Please design one of the three equal, unconnected segments that space the needle rollers between a gear and its shaft.

Take the shaft axis and the segment's lower end face as datums. The journal is 28 mm in diameter and the gear's bore 34 mm. The abutments are 37 mm apart. Each segment has 120 degrees to itself, with a neighbour at either side.

It carries twelve rollers, 3 mm in diameter and 12.8 mm long, parallel to the axis at 15.5 mm radius. They stand at 10, 30 and 50 degrees to each side of the segment's middle, in two rows centred 10.05 and 26.65 mm up.

The rollers must turn freely, yet not fall out inward or outward when the segment is handled loose. The gear's load bypasses the segment, which only keeps the rollers apart and parallel. It runs in splashed oil up to 140 °C. We need 600,000 a year.

Holding a roller both ways takes metal well inside and outside its 15.5 mm pitch radius. I get that from 1.8 mm strip by sinking the middle of each bar 1 mm, so the wall spans 14.1 to 16.9 mm radius and clears journal and bore by 0.1 mm.

Flat faces 3.1 mm apart guide the roller at the pitch circle. Four outer lips, 2.75 mm apart, and two inner tabs, 2.93 mm apart, retain it. The tabs sit at mid-span, where the bars spring most, so rollers snap in from inside.

The strip is 16MnCr5, formed and pierced soft, then thinly case-hardened so that the bars keep a springy core. At 600,000 a year, dies pay for themselves.

Three 3.5 mm rings and two 13.1 mm pockets make 36.7 mm, leaving 0.3 mm of end float. The 0.2 mm joints leave room for all three segments to rest on the journal at once, which takes up 2 × 0.1 × sin 60° = 0.17 mm at each.

CAD program (CadQuery, mm):

```python
"""Cage segment."""

import math
import cadquery as cq

SHAFT_D = 28
ROLLER_D = 3
SEGMENTS = 3
POCKETS = 6             # in each row of a segment
CAGE_R = 16.9
STRIP = 1.8
RING_W = 3.5
CHAMFER = 0.3           # outside and inside
JOINT_GAP = 0.2
BAR_END = 2.6
SLOPE_L = 1.3
SINK = 1
BAR_STEP = 0.15         # the raised ends are coined thinner than the rings, from inside
BEND_R = STRIP / 2
POCKET_L = 13.1
POCKET_W = 3.7
POCKET_CORNER = 0.4
GUIDE_W = 3.1           # between the flat guide faces, which cross the pitch circle on the slopes and run on under the lips
GUIDE_Z = 3.3           # where they begin, from the pocket's middle
LIP_W = 2.75            # between opposite lips
LIP_AT = 1.75           # from the pocket's end
LIP_R = 0.75
LIP_ROOT = 0.55         # a lip's underside leaves its guide face so far outside the pitch circle
LIP_SLOPE = 30          # of that underside
TAB_W = 2.93            # between them, held to 0.02
TAB_L = 1.8
TAB_OFFSET = 0.7        # they are ironed down to so far inside the pitch circle
RIB_W = 0.8
DENT_L = 1.2
DENT_W = 1.1
DENT_DEPTH = 0.35
PITCH_R = (SHAFT_D + ROLLER_D) / 2
WIDTH = 3 * RING_W + 2 * POCKET_L
SPAN = 360 / SEGMENTS
ARC = SPAN - math.degrees(JOINT_GAP / PITCH_R)
STEP = SPAN / POCKETS
LIP_Z = POCKET_L / 2 - LIP_AT
ROWS = [RING_W + POCKET_L / 2, WIDTH - RING_W - POCKET_L / 2]
POCKET_ANGLES = [(k + 0.5) * STEP - SPAN / 2 for k in range(POCKETS)]


def section():
    """Through the wall, x outward and y up: three rings, and two bands that are cranked inward."""
    bore, end = CAGE_R - STRIP, POCKET_L / 2 + BAR_STEP
    top = POCKET_L / 2 - BAR_END
    foot = top - SLOPE_L
    lead = STRIP * math.tan(math.atan(SINK / SLOPE_L) / 2)  # keeps the slopes one strip thick
    outer = [(CAGE_R - SINK, foot), (CAGE_R, top)]
    inner = [(bore - SINK, foot + lead), (bore + BAR_STEP, top + lead + BAR_STEP * SLOPE_L / SINK), (bore + BAR_STEP, end), (bore, end)]

    def in_rows(half):
        return [(r, row + side * z) for row in ROWS for side in (-1, 1) for r, z in half[::side]]

    points = [(bore, 0), (CAGE_R, 0), *in_rows(outer), (CAGE_R, WIDTH), (bore, WIDTH), *in_rows(inner)[::-1]]
    return (
        cq.Sketch()
        .polygon([*points, points[0]])
        .vertices()
        .filter(lambda v: any(abs(v.Center().y - row) < POCKET_L / 2 for row in ROWS))
        .fillet(BEND_R)
        .reset()
        .vertices("<Y or >Y")
        .chamfer(CHAMFER)
        .reset()
    )


def window():
    """Outline of a pocket, y along the roller: two tabs, four guide faces with their lips, and corners that let oil through."""
    return (
        cq.Sketch()
        .rect(POCKET_W, POCKET_L)
        .vertices()
        .fillet(POCKET_CORNER)
        .reset()
        .rarray(LIP_W + 2 * LIP_R, 2 * LIP_Z, 2, 2)
        .circle(LIP_R, mode="s")
        .reset()
        .rarray(GUIDE_W + 2 * POCKET_CORNER, LIP_Z + GUIDE_Z, 2, 2)
        .slot(LIP_Z - GUIDE_Z, 2 * POCKET_CORNER, angle=90, mode="s")
        .reset()
        .rarray(TAB_W + 2 * POCKET_CORNER, 1, 2, 1)
        .slot(TAB_L - 2 * POCKET_CORNER, 2 * POCKET_CORNER, angle=90, mode="s")
        .reset()
    )


def dent(side):
    """The two staking dents on that side of the pocket on +X."""
    rib, rim = -side * RIB_W / 2, -side * (RIB_W / 2 + DENT_W)
    wedge = (
        cq.Workplane("XY")
        .polyline([(CAGE_R - DENT_DEPTH, rib), (CAGE_R, rib), (CAGE_R, rim)])
        .close()
        .extrude(DENT_L / 2, both=True)
        .rotate((0, 0, 0), (0, 0, 1), side * STEP / 2)
    )
    return wedge.translate((0, 0, -LIP_Z)).union(wedge.translate((0, 0, LIP_Z)))


def pocket():
    """The room of the pocket on +X: the window, cleared over the tabs and under the lips, and its dents."""
    room = cq.Workplane("YZ", origin=(PITCH_R, 0, 0)).placeSketch(window()).extrude(ROLLER_D, both=True)
    room = room.union(
        cq.Workplane("YZ", origin=(PITCH_R - TAB_OFFSET, 0, 0)).rect(POCKET_W, 2 * TAB_L).extrude(STRIP)
    )
    root = PITCH_R + LIP_ROOT
    tip = GUIDE_W / 2 - STRIP * math.tan(math.radians(LIP_SLOPE))
    under_lips = (
        cq.Workplane("XY")
        .polyline([
            (root - STRIP, -GUIDE_W / 2),
            (root, -GUIDE_W / 2),
            (root + STRIP, -tip),
            (root + STRIP, tip),
            (root, GUIDE_W / 2),
            (root - STRIP, GUIDE_W / 2),
        ])
        .close()
        .extrude(LIP_R, both=True)
    )
    for z in (-LIP_Z, LIP_Z):
        room = room.union(under_lips.translate((0, 0, z)))
    for side in (-1, 1):
        room = room.union(dent(side))
    return room


wall, room = section(), pocket()
segment = (
    cq.Workplane("XZ")
    .placeSketch(wall)
    .revolve(ARC, (0, 0, 0), (0, 1, 0))
    .rotate((0, 0, 0), (0, 0, 1), -ARC / 2)
)
rooms = cq.Compound.makeCompound([
    room.val().moved(cq.Location((0, 0, row), (0, 0, 1), angle))
    for row in ROWS
    for angle in POCKET_ANGLES
])

result = segment.cut(rooms)
```
